- Catches the motor shaft of a robot joint when the power fails. A stop rises beside the shaft, and this part runs against it.
- Shaft: Ø27.94. The part is pressed between greased washers, Ø37 outside, and must slip on them at 2 to 2.5 Nm.
- Stop: a round collar, Ø10, its centre 47 mm from the shaft's axis. Measured from the lower washer's face, it stands at 0.3 to 2.3 mm when raised; lowered, its top is 0.7 mm below that face.
- A fixed guard begins 45.3 mm from the axis.
- The joint turns 101 times slower than the shaft, and may move 1° at most before it is caught.
- The stop may rise at 3,030 rpm.
- 12,000 a year.

One degree at the joint is 101° at the shaft, so three catches would be too few. Four arms catch it within 90°, or 0.9°.

The arms reach 44.2 mm. The collar's near edge lies at 42 mm, so they overlap by 2.2 mm and still clear the guard. The blank is flat, 1.5 mm thick, and stamped from spring steel, since it must take a blow and spring back.

Each arm tapers from 8 mm, where the hub's blend ends, to 3 mm at its round tip. At 2.5 Nm the tip carries about 59 N, and the bending stress is about 45 MPa at 25 mm radius and 50 MPa at 35 mm. So the arm bends along its whole length, and its light tip softens the blow at speed; that blow is still to be tested. A wide blend, 18 mm in radius, leads into the 40 mm hub. The bore is 28.1 mm, free to slip.

CAD program (CadQuery, mm):

```python
"""Large brake star."""

import math
import cadquery as cq

STAR_T, STAR_ARMS, STAR_CORNER = 1.5, 4, 1.5

shaft_r = 15
star_r, star_arm, star_blend = 44.2, (17, 3), 18
pin_angle = 90
star_bore_r = shaft_r - 0.95


def make_brake_star():
    """The arms of the large star taper: their tips are light, and they bend along their whole length when one meets the pin at speed"""
    root, tip = (width / 2 for width in star_arm)
    hub_r, reach = shaft_r + 5, math.sqrt(star_r ** 2 - (tip - STAR_CORNER) ** 2)

    def from_axis(edge):
        return math.hypot(edge.Center().x, edge.Center().y)

    arm = (
        cq.Workplane("XY")
        .polyline([(0, -root), (reach, -tip), (reach, tip), (0, root)])
        .close()
        .extrude(STAR_T)
    )
    star = cq.Workplane("XY").circle(hub_r).extrude(STAR_T)
    for i in range(STAR_ARMS):
        star = star.union(arm.rotate((0, 0, 0), (0, 0, 1), i * 360 / STAR_ARMS))

    star = star.edges("|Z").filter(lambda e: from_axis(e) > hub_r + 1).fillet(STAR_CORNER)
    star = star.edges("|Z").filter(lambda e: from_axis(e) < hub_r + 1).fillet(star_blend)
    star = star.cut(cq.Workplane("XY").circle(star_bore_r).extrude(STAR_T))
    return star.rotate((0, 0, 0), (0, 0, 1), 45 + pin_angle)


result = make_brake_star()
```
